Where a robot's cables come up through its base axis, a clamp must hold them upright. Your part carries that clamp; one per robot, 1,500 a year.

Take the base axis and the column's floor as datum. The floor has two M8 threads, 80 mm from the axis and 18 mm to either side of the centre line. The cable tube's collar, 94 mm across, stands 5 mm above the floor round the axis. The clamp has a flat foot with two 6.6 mm holes 76 mm apart, and it holds the bundle 48 mm from that foot. The bundle must run exactly on the axis, gripped 50 mm above the floor.

On one side a motor flange begins 65 mm from the centre line. The floor is machined only under that motor and on a round pad, 180 mm across, whose centre lies 15 mm from the axis toward the threads and 15 mm toward the motor; elsewhere it is 4 mm lower. Allow 300 N along the cables as they twist through ±185°. The room is dry, and screws are only reached from above and from the cable side.

An angle of bent sheet puts a level foot on the floor and an upright face before the clamp.

To bring the bundle onto the axis, the upright face must stand 48 mm from it. The bend starts there and curves out to the foot, so it clears the tube's collar. The foot has two 9 mm holes at 80 mm and ends at 94 mm. Its outer corners are cut back to stay on the round pad.

The upright is 100 mm wide, which covers the clamp's screws and stays 15 mm off the motor. It rises to 66 mm. Its two M6 threads are tapped in the sheet itself, 50 mm above the floor, because no nut can be held behind it.

Those threads ask for 6 mm S235. The cable pull bends the foot most at its screws: 300 × 80 = 24,000 Nmm on (84 − 18) × 6² / 6 = 396 mm³ is 61 MPa. The outline is laser-cut and bent once, with an inside radius of 6 mm.

The model, in build123d:

```python
"""Riser bracket."""

from dataclasses import dataclass
from build123d import *

X = Vector(1, 0, 0)
Z = Vector(0, 0, 1)
CUT = Mode.SUBTRACT
COARSE = {3: 0.5, 4: 0.7, 5: 0.8, 6: 1, 8: 1.25, 10: 1.5, 12: 1.75, 16: 2, 20: 2.5, 24: 3}


@dataclass
class Holes:
    """Like holes that start at spots on a face which looks toward out. A blind thread is drilled three pitches deeper."""

    spots: list
    out: Vector
    d: float
    depth: float
    tap: bool = False
    through: bool = False
    fine: float = 0

    @property
    def pitch(self):
        return self.fine or COARSE[self.d]

    def places(self, lift=0):
        return [facing(Vector(s) + self.out * lift, self.out) for s in self.spots]

    def threads(self):
        return [{"male": False, "d": self.d, "pitch": self.pitch, "from": Vector(s), "to": Vector(s) - self.out * self.depth} for s in self.spots]


@dataclass
class Leaf:
    """A flat of sheet: corners, cut holes (u, v, d), windows (corners) and tapped holes (u, v, d). A flap folds up by angle at a line through at; way is where it points."""

    corners: list
    holes: list = ()
    windows: list = ()
    taps: list = ()
    at: tuple = (0, 0)
    way: float = 90
    angle: float = 90


@dataclass
class Sheet:
    """A sheet piece whose bends have an inside radius of one thickness."""

    thick: float
    base: Leaf
    flaps: list = ()

    def hinge(self, flap):
        return Pos(*flap.at) * Rot(0, 0, flap.way - 90)

    def folded(self, leaf):
        return Location() if leaf is self.base else self.hinge(leaf) * Pos(0, 0, 2 * self.thick) * Rot(leaf.angle, 0, 0) * Pos(0, 0, -2 * self.thick)

    def threads(self):
        return [Holes([spot(self.folded(leaf), u, v, 0)], heading(self.folded(leaf), -Z), d, self.thick, tap=True, through=True) for leaf in (self.base, *self.flaps) for u, v, d in leaf.taps]


def spot(frame, *point):
    return (frame * Pos(*point)).position


def heading(frame, way):
    return spot(frame, way) - frame.position


def facing(at, out, x_dir=None):
    return Plane(at, x_dir=x_dir, z_dir=out).location


def oblong(u0, u1, v0, v1, radius=0):
    return [(u0, v0, radius), (u1, v0, radius), (u1, v1, radius), (u0, v1, radius)]


COLUMN_FLOOR = 420
RISER_THREADS = Holes([(x, 80, COLUMN_FLOOR) for x in (-18, 18)], Z, 8, 14, tap=True)
CLAMP_SCREWS, CLAMP_HIGH = 76, 48
BRACKET = 6
RISER_HIGH = 50
CLAMP_TAPS = lambda v: [(s * CLAMP_SCREWS / 2, v, 6) for s in (-1, 1)]
RISER_FOLD = CLAMP_HIGH + 2 * BRACKET
RISER = Sheet(BRACKET, Leaf([(-28, 94, 6), (28, 94, 6), (50, 72, 6), (50, RISER_FOLD), (-50, RISER_FOLD), (-50, 72, 6)], [(x, y, 9) for x, y, _ in RISER_THREADS.spots]),
              [Leaf([(-50, 0), (50, 0), (50, RISER_HIGH + 4, 6), (-50, RISER_HIGH + 4, 6)], taps=CLAMP_TAPS(RISER_HIGH - 2 * BRACKET), at=(0, RISER_FOLD), way=-90)])


def outline(corners, plane=Plane.XY):
    """A face through corners (u, v, radius); a single corner is a circle."""
    with BuildSketch() as sketch:
        if len(corners) == 1:
            with Locations(corners[0][:2]):
                Circle(corners[0][2])
        else:
            Polygon(*[c[:2] for c in corners], align=None)
            for u, v, *radius in corners:
                if radius and radius[0]:
                    fillet(sketch.vertices().sort_by_distance((u, v, 0))[0], radius[0])
    face = sketch.face()
    return plane * (face if face.normal_at().Z > 0 else -face)


def block(corners, plane, amount, taper=0.0, mode=Mode.ADD):
    face = outline(corners, plane)
    return extrude(face if amount > 0 else -face, abs(amount), taper=taper, mode=mode)


def turned(profile, axis=Z, at=(0, 0, 0), mode=Mode.ADD):
    """Revolves corners (radius, place along the axis, and a corner radius if any)."""
    across = Plane(at, z_dir=axis).x_dir
    return revolve(outline(profile, Plane(at, across, across.cross(axis))), Axis(at, axis), mode=mode)


def barrel(d, start, end, axis=Z, at=(0, 0, 0), mode=Mode.ADD):
    return turned([(0, start), (d / 2, start), (d / 2, end), (0, end)], axis, at, mode)


def drill(*sets):
    tools = []
    for holes in sets:
        r, deep, clear = holes.d / 2, holes.depth, 2
        if holes.through:
            profile = [(r, -deep - clear), (0, -deep - clear)]
        elif holes.tap:
            core, drilled = r - holes.pitch / 2, deep + 3 * holes.pitch
            profile = [(r, -deep), (core, -deep), (core, -drilled), (0, -drilled - 0.6 * core)]
        else:
            profile = [(r, -deep), (0, -deep - 0.6 * r)]
        tool = turned([(0, 0), (r, 0), *profile], mode=Mode.PRIVATE)
        tools += [place * tool for place in holes.places()]
    add(tools, mode=CUT)


sheet = RISER

with BuildPart() as piece:
    for leaf in (sheet.base, *sheet.flaps):
        plane = Plane(sheet.folded(leaf))
        block(leaf.corners, plane, sheet.thick)
        for u, v, d in leaf.holes:
            barrel(d, 0, sheet.thick, plane.z_dir, plane.from_local_coords((u, v, 0)), CUT)
        for window in leaf.windows:
            block(window, plane, sheet.thick, mode=CUT)
    for flap in sheet.flaps:
        hinge, along = sheet.hinge(flap), [c[0] for c in flap.corners if c[1] == 0]
        revolve(hinge * outline(oblong(min(along), max(along), 0, sheet.thick), Plane.XZ), Axis(spot(hinge, 0, 0, 2 * sheet.thick), heading(hinge, X)), flap.angle)
    if sheet.threads():
        drill(*sheet.threads())

result = piece.part
```
